Two axes of a ceiling-hung water cannon are each turned by a gearmotor through this piece, which must also hold the axis still when the power is off.

- It drives bronze wheel rims of module 1.5, 20° pressure angle and 12 mm width: 60 teeth at 54 mm centres, or 80 at 69 mm. They are cut for an 18 mm single-start right-hand worm.
- Two ball bearings, 10 × 22 × 6 mm, have their outer faces 41 mm each side of the wheel's middle.
- The motor's shaft is 6 mm with a flat. It comes in from one end and reaches to 26 mm from the middle.
- The motor must come off without a press.
- 200 rpm; thrust 240 N in use, 970 N when someone pulls at the nozzle.
- Greased, rarely run, expected to work after years of standing.
- 1,600 a year.

One start on 18 mm gives a lead of 4.71 mm and an angle of 4.8°. At that angle greased steel on bronze holds by friction, so no brake is needed.

I turn the worm from toughened 42CrMo4, cut the thread, grind the journals and polish the flanks. It isn't quenched afterwards, because that could warp the thread and there is no grinding of flanks to put it right.

The thread is 32 mm long, nearly seven turns. Shanks of 14 mm lead to shoulders at 35 mm, where the 10 mm bearing seats begin, so thrust goes from shoulder to bearing.

The motor end has a 6 mm bore, 18 mm deep, which stops 3 mm beyond the shaft's tip. An M4 set screw bears on the shaft's flat. It sits 29.5 mm from the middle, in the thick shank, where it has 4 mm of thread; the journal's wall is only 2 mm.

CAD program (CadQuery, mm):

```python
"""Worm."""

import math
import cadquery as cq


def tan(angle):
    return math.tan(math.radians(angle))


MODULE = 1.5
PRESSURE_ANGLE = 20
WORM_D, WORM_L, WORM_SHANK, BACKLASH = 18, 32, 14, 0.1
LEAD = math.pi * MODULE  # one start, at 4.8 degrees: it locks itself
WORM_TIP, WORM_ROOT = WORM_D + 2 * MODULE, WORM_D - 2.5 * MODULE
WORM_ROOT_W = (LEAD / 2 + BACKLASH) - (WORM_D - WORM_ROOT) * tan(PRESSURE_ANGLE)
WORM_BEARING, WORM_SEAT, WORM_END = (10, 22, 6), 35, 41
WORM_SCREW_X, WORM_BORE_L = 29.5, 18
MOTOR_SHAFT = (6, 22)


def drill_point(d, angle=118):
    return d / 2 / tan(angle / 2)


WORM_HALF = [(WORM_TIP, WORM_L / 2 - 2), (WORM_SHANK, WORM_L / 2), (WORM_SHANK, WORM_SEAT - 0.5), (WORM_SHANK - 1, WORM_SEAT), (WORM_BEARING[0], WORM_SEAT),
             (WORM_BEARING[0], WORM_END - 0.5), (WORM_BEARING[0] - 1, WORM_END)]
WORM = [(d, -z) for d, z in reversed(WORM_HALF)] + WORM_HALF


def turned(outside):
    """A turned piece, from the diameters and heights of its outside."""
    points = [(d / 2, z) for d, z in outside]
    points += [(0, outside[-1][1]), (0, outside[0][1])]
    return cq.Workplane("XZ").polyline(points).close().revolve(360, (0, 0), (0, 1))


root, rim = WORM_ROOT / 2, WORM_TIP / 2 + 0.3
mouth = WORM_ROOT_W / 2 + (rim - root) * tan(PRESSURE_ANGLE)
helix = cq.Wire.makeHelix(LEAD, LEAD, WORM_D / 2)
turn = (
    cq.Workplane("XZ")
    .polyline([(root, -WORM_ROOT_W / 2), (rim, -mouth), (rim, mouth), (root, WORM_ROOT_W / 2)])
    .close()
    .sweep(helix, isFrenet=True)
)

worm = turned(WORM)
for k in range(-4, 4):
    worm = worm.cut(turn.translate((0, 0, k * LEAD)))

bore, floor = MOTOR_SHAFT[0], WORM_END - WORM_BORE_L
worm = worm.cut(
    turned([(0.01, floor - 0.6 - drill_point(bore - 0.2)), (bore - 0.2, floor - 0.6), (bore - 0.2, floor), (bore, floor), (bore, WORM_END - 0.3), (bore + 0.6, WORM_END)])
)
worm = worm.cut(cq.Workplane("XZ", origin=(0, 0, WORM_SCREW_X)).circle(2).extrude(-WORM_SHANK))

result = worm
```
